Your part is the hollow upright shaft that turns a drone's rotor. Heights are from the arm's axis.

Two bearings, 12 × 28 × 8 mm, sit at −38 to −30 and 30 to 38. Between them sits a belt pulley with a 12.03 mm bore. Its 3 × 3 × 22 mm key is centred at −12.75, −0.75 or 11.25, depending on the arm. Spacers fill the rest. An 11 mm high set collar on the upper bearing takes the weight; the lower bearing's inner ring takes the lift.

The rotor hub clamps a 10 mm diameter from 78 to 108 mm. Two 3 mm cross pins pass 5.2 mm either side of the axis at height 90. A 5 mm control rod slides through the middle, guided at the foot by a 5 × 7 × 5 mm bush.

Loads are 222 N of lift, 12.6 N m and about 600 N of belt pull at 2,880 rpm. Stay above −43. Eighty a year, all alike.

One mast has to suit three pulley heights, so its key seat is 46 mm long: the 22 mm key plus 24 mm of shift. It is turned from 42CrMo4, and the bearing seats are ground.

A 16 mm head, 3 mm thick, sits under the lower bearing and takes the lift. The shaft is 12 mm up to height 50, past the collar, because the belt bends it there: 600 × 68 / 4 = 10.2 N m, or about 64 MPa before the key seat is counted. Above that it tapers to the hub's 10 mm.

The bore is 6 mm, which clears the rod, and opens to 7 mm at the foot for the bush. In the 10 mm part the torque gives 12,600 / 171 = 74 MPa.

Notches for the cross pins leave only 0.7 mm of wall over the bore. They lie inside the hub's clamp, which supports the mast there, but this is the spot to inspect.

The model, in CadQuery:

```python
"""Mast. Its long key seat serves the pulley at any of the three belts' heights; the hub's drive pins lie in its two notches."""

import cadquery as cq

MAST_KEY = (3, 22, 4.2, 7.4)  # DIN 6885: width, length, and from the axis to the floor of the seat and the roof of the keyway
B6001 = (12, 28, 8)
PRESS = 0.02
ROTOR_UP = 121
BELT_STEP = 12
PULLEY_RIM = 1.5
MAST_D, MAST_BORE, MAST_FOOT, MAST_TOP, BEARING_OUT = 10, 6, -41, 108, 38  # heights over the arm axis
JOURNAL_D, JOURNAL_TOP = B6001[0], 50  # the mast is thicker where the belt pulls on it
DRIVE_PIN_AT = (5.2, -31)
BUSH = (5, 7, 5)

BUSH_SEAT = (BUSH[1] - PRESS) / 2  # radius
MAST = [(BUSH_SEAT, MAST_FOOT), (8, MAST_FOOT), (8, -BEARING_OUT), (JOURNAL_D / 2, -BEARING_OUT), (JOURNAL_D / 2, JOURNAL_TOP), (MAST_D / 2, JOURNAL_TOP + 4),
        (MAST_D / 2, MAST_TOP), (MAST_BORE / 2, MAST_TOP), (MAST_BORE / 2, MAST_FOOT + BUSH[2]), (BUSH_SEAT, MAST_FOOT + BUSH[2])]

mast = (
    cq.Workplane("XZ")
    .polyline(MAST).close()
    .revolve(360, (0, 0, 0), (0, 1, 0))
    .faces("<Z").edges().chamfer(0.3)
    .faces(">Z").edges(cq.selectors.RadiusNthSelector(-1)).chamfer(0.5)
)

key_seat = (
    cq.Workplane("YZ", origin=(MAST_KEY[2], 0, -PULLEY_RIM / 2))
    .slot2D(MAST_KEY[1] + 2 * BELT_STEP, MAST_KEY[0], 90)
    .extrude(MAST_KEY[0])
)

drive_pins = (
    cq.Workplane("YZ")
    .pushPoints([(s * DRIVE_PIN_AT[0], ROTOR_UP + DRIVE_PIN_AT[1]) for s in (-1, 1)])
    .circle(3.03 / 2)
    .extrude(MAST_D, both=True)
)

result = mast.cut(key_seat).cut(drive_pins)
```
